A tug on a motorcycle switch's harness must not reach its solder joints, so this piece grips the harness inside the housing: eight leads of 1.8 mm in a soft sleeve, which lie in two rows and are 4.4 mm high when pressed flat. Taking the middle of the sleeve as datum, a boss with a pilot for a 2.6 mm screw stands 8.3 mm to one side, and its end face is 3.8 mm above a narrow floor rib that runs across under the sleeve and on past it. The screw is driven from above after the leads are in; the place is damp and shaken, and 100,000 are needed a year.

The boss's height does the measuring: a flat strap screwed down on it squeezes the 4.4 mm bundle to 3.8 mm against the rib, whatever the screw's torque. Plastic would relax under that steady squeeze, so the strap is mild steel, 1.5 mm thick and 6.6 mm wide, stamped in a progressive die and zinc plated against damp.

With one screw, the far side needs closing too. The strap turns down 5 mm beyond the sleeve's middle, with a 1.2 mm inner bend radius, so the leads can't creep out sideways. This leg is 3.5 mm long and ends 0.3 mm short of the rib, so the strap presses on the sleeve first.

The screw hole is 2.9 mm, with 1.85 mm of metal on each side, and lies well clear of the bend.

CAD program (OpenSCAD, mm):

```openscad
// Cable bracket. Its origin is on its underside, above the middle of the sleeve;
// SLEEVE_Y and GRIP_Y are measured from the handlebar's axis.

$fn = 96;

SCREW_HOLE = 2.9;
SLEEVE_Y = 3;
GRIP_Y = -5.3;
GRIP_GAP = 3.8;
STRAP_T = 1.5;
STRAP_W = 6.6;
STRAP_R = 1.2;
STRAP_LEG = GRIP_GAP - 0.3;
STRAP_HEEL = 5;
STRAP_TOE = GRIP_Y - SLEEVE_Y - 3.2;

back = STRAP_HEEL + STRAP_T;
eps = 0.01;

// Points of an arc about the centre of the strap's bend
function bend(r, from, to, steps = $fn / 4) = [
    for (i = [0 : steps])
        let (a = from + (to - from) * i / steps)
        [STRAP_HEEL - STRAP_R + r * cos(a), -STRAP_R + r * sin(a)]
];

module bracket() {
    rotate([90, 0, 90])
        linear_extrude(height = STRAP_W, center = true)
            polygon(concat(
                [[STRAP_TOE, 0]],
                bend(STRAP_R, 90, 0),
                [[STRAP_HEEL, -STRAP_LEG], [back, -STRAP_LEG]],
                bend(STRAP_R + STRAP_T, 0, 90),
                [[STRAP_TOE, STRAP_T]]
            ));
}

module screw_hole() {
    translate([0, GRIP_Y - SLEEVE_Y, -eps])
        cylinder(d = SCREW_HOLE, h = STRAP_T + 2 * eps);
}

difference() {
    bracket();
    screw_hole();
}
```
